A camera or sensor of up to 300 g travels under a small quadcopter, and this part is what it is fixed to.

Four posts hang from the machine, 6 mm in diameter and tapped M3 at their lower ends. Taken from the machine's centreline, they are at ±21 mm sideways and ±27 mm fore and aft. The camera's lead goes straight up the middle to the electronics. Customers use their own tape, straps or brackets, so give them a plain flat surface.

A hard landing is 3 g, or 9 N from the camera. Wet grass and dew are normal. Quantity: 1,000 a year.

Nine newtons on four posts is a light load, so thin sheet is enough. I choose 1.5 mm phenolic laminate, drilled and routed.

The worst case is the whole load at the centre, carried over the 54 mm between front and rear posts. The lead hole leaves 44 mm of width there: 9 × 54 / 4 = 122 N mm, over 16.5 mm³, gives 7 MPa. The laminate breaks at roughly 100 MPa.

The outline follows the posts. At 54 by 62 mm it extends 6 mm past their centres at the sides and 4 mm at the ends, so each 6 mm post has its full face on the sheet. Corners are rounded 1 mm.

The lead gets a 10 mm hole in the middle, and the M3 screws 3.2 mm holes. The rest stays uncut, as the fixing is the customer's choice.

The part in build123d (millimetres):

```python
"""Tray. Hangs under the frame, for a camera or a small load."""

from build123d import *

M3_HOLE = 3.2
CORNER_R = 1
SHEET_T = 1.5
TRAY_W, TRAY_L, TRAY_HOLE = 54, 62, 10
TRAY_PITCH_X, TRAY_PITCH_Y = 42, 54
QUARTERS = [(1, -1), (1, 1), (-1, 1), (-1, -1)]  # front right, rear right, rear left, front left


def square(pitch_x, pitch_y, x=0):
    return [(x + sx * pitch_x / 2, sy * pitch_y / 2) for sx, sy in QUARTERS]


TRAY_HOLES = square(TRAY_PITCH_X, TRAY_PITCH_Y)

with BuildPart() as tray:
    with BuildSketch():
        RectangleRounded(TRAY_W, TRAY_L, CORNER_R)
    extrude(amount=SHEET_T)
    Hole(TRAY_HOLE / 2)
    with Locations(*TRAY_HOLES):
        Hole(M3_HOLE / 2)

result = tray.part
```
